A 90 W motor at 2,600 rpm drives a shaker's crankshaft, which must reach 400 rpm, through a flat belt 10 mm wide from a 25 mm pulley; this is the pulley on the crankshaft, 600 a year. Measured down from the shaft's lower bearing, whose inner ring needs a stop there, the drive plate fills 0 to 6 mm with a 40 mm hole round the shaft, the belt's middle runs at 17 mm, the shaft ends at 32.5 mm and the cabinet's floor lies at 34.5 mm. The shaft is 16 mm across with a flat from 23 mm down to its end, and the nearest obstacle sideways is a steel channel 82.5 mm from the axis.

From 2,600 to 400 rpm is a ratio of 6.5 at most. A 150 mm rim on the 25 mm motor pulley gives nearly 6, so 400 rpm needs less than 2,400 rpm from the motor. With the 1.5 mm belt round it, the rim still passes the channel by 6 mm.

The rim is 13 mm wide for the 10 mm belt and stands 0.4 mm higher in the middle than at its edges. This crown draws the belt back to the centre, so the rim needs no flanges. Its top lies 4.5 mm under the drive plate.

A 26 mm neck goes up through the plate's hole and stops against the bearing's inner ring, which keeps the shaft from lifting. Below the rim a 36 mm boss holds an M6 set screw on the shaft's flat. The motor's 0.33 Nm becomes about 2 Nm here, or 250 N at the shaft's surface.

It is turned from 6061-T6, with rim and bore in one chucking so that the belt runs true. In steel the disc alone would weigh 1.8 kg instead of 0.6.

The part in OpenSCAD (millimetres):

```openscad
// Pulley. z runs up from the underside of the cabinet's floor: the lower bearing,
// from which the brief measures down, lies at z = DECK = 36.

$fn = 240;

NOTCH_H = 27;
CHANNEL = 3;
PLATE_Z = NOTCH_H + CHANNEL;
PLATE_T = 6;
DECK = PLATE_Z + PLATE_T;
SHOULDER_D = 26;
TAIL_D = 16;
TAIL_Z = 3.5;
SET_Z = 8;
BELT_Z = 19;
PULLEY_D = 150;
CROWN = 0.4;

// (radius, z) points
PULLEY = [
    [17.5, TAIL_Z],
    [18, TAIL_Z + 0.5],
    [18, BELT_Z - 6.5],
    [PULLEY_D / 2 - CROWN, BELT_Z - 6.5],
    [PULLEY_D / 2, BELT_Z - 2],
    [PULLEY_D / 2, BELT_Z + 2],
    [PULLEY_D / 2 - CROWN, BELT_Z + 6.5],
    [SHOULDER_D / 2, BELT_Z + 6.5],
    [SHOULDER_D / 2, DECK]
];
bore = TAIL_D;
screw = 6;

// A round body from (radius, z) points.
module turned(profile) {
    rotate_extrude()
        polygon(profile);
}

difference() {
    turned(concat([[bore / 2, TAIL_Z]], PULLEY, [[bore / 2, DECK]]));

    translate([0, 0, SET_Z])
        rotate([0, 90, 0])
            cylinder(d = screw, h = 20);
}
```
